In a robot's elbow a lead screw hangs from a rocker and pulls the forearm by a pin. We need the piece between screw and pin, ten a year.

The screw is Tr10 x 3, and its tip lies 52 mm below the rocker's pivot. The bronze nut is a plain block, 16 x 13 x 12 high, and must not turn. The pin is 6 mm, square to the screw, and travels between 56 and 90 mm from the pivot. It sits tight in two lugs whose inner faces lie 18 mm to one side of the screw's axis and 20 to the other. The rocker's underside is 6.2 mm below the pivot. The elbow's hinge, a barrel of 17 mm, stays 24 mm from the pin, centre to centre. At both ends of the travel the screw's axis passes 17 mm from the hinge's. From the barrel the arm's frame rises beside the screw, 11 mm from its axis, and at 56 mm the piston's top stands between two rails of that frame, 27 mm apart.

At stall the screw pulls or pushes with 0.9 kN. Someone must be able to grease it in place.

Length is the problem. With the pin 90 mm from the pivot, the screw's tip is 38 mm above the pin, so the nut must sit as high as it can. At the other end, 56 mm, the rocker leaves 49.8 mm above the pin. I make the piston 49 mm high with a 3 mm roof over the nut. The nut then lies from 34 to 46 mm, and at full reach about 7 of its 12 mm still hold the screw, past the chamfer at its tip. I accept that.

Sintered PA12 forms the nut's pocket in one piece. The nut slides in from the side, its flats stop it turning, and the screw keeps it there. At stall the nut pushes up on the roof with 0.9 kN: 900 / (2 × 23 × 3) = 7 MPa of shear. Bending is worse: the roof spans 13.3 mm, and even held firmly at both walls it takes 900 × 13.3 / 12 / (23 × 3² / 6) = 29 MPa, where PA12 breaks at some 45. I count this as the weak place, to be tested.

The foot is 29 mm wide and turns on the pin in a 6.2 mm hole: 900 / (29 × 6) = 5 MPa when pulling. A 10.8 mm bore clears the screw. It opens the top of the pin's hole, so pushing gives 900 / (18.2 × 6) = 8 MPa.

The foot has no window for grease: toward the hinge the barrel comes within 1 mm of it, and no grease gun would get in. Grease the screw above the piston instead, from the side away from the hinge: with the pin at 90 mm, 35 mm of thread lie bare under the rocker, and the nut runs over most of them on its way up.

The model, in CadQuery:

```python
"""Elbow piston: it holds the nut, and pulls or pushes the forearm by the pin.

The origin is where the pin's axis crosses the screw's, not the rocker's pivot.
x runs along the pin, z up the screw to the rocker, and the elbow's hinge lies toward +y.
"""

import cadquery as cq

LEVER_PIN = (6, 69)
SCREW_D = 10
NUT = (16, 13, 12)
NUT_TOP = 46
PISTON_HALF = 14.5


def seat(body, plane, origin, d, depth, lead=0.5):
    """A bore that is entered at the origin, with a lead-in chamfer there."""
    entry = cq.Workplane(plane, origin=origin)
    return body.copyWorkplane(entry).cskHole(d, d + 2 * lead, 90, depth)


piston = cq.Workplane("YZ").circle(9).extrude(PISTON_HALF, both=True)
piston = piston.union(
    cq.Workplane("YZ")
    .polyline([(-8.9, 0), (7.5, 0), (7.5, 29), (-8.9, 29)])
    .close()
    .extrude(PISTON_HALF, both=True)
)
piston = piston.union(
    cq.Workplane("XY", origin=(0, 0, 27))
    .rect(2 * 11.5, 2 * 9)
    .extrude(NUT_TOP + 3 - 27)
    .edges("|Z")
    .fillet(2)
)
piston = piston.cut(
    cq.Workplane("XY", origin=(0, 0, NUT_TOP))
    .rect(2 * 15, NUT[1] + 2 * 0.15)
    .extrude(-(NUT[2] + 0.25))
)
piston = seat(piston, "XY", (0, 0, NUT_TOP + 3), SCREW_D + 0.8, NUT_TOP + 2)
for plane, end in (("ZY", -PISTON_HALF), ("YZ", PISTON_HALF)):
    piston = seat(piston, plane, (end, 0, 0), LEVER_PIN[0] + 0.2, PISTON_HALF)

result = piston
```
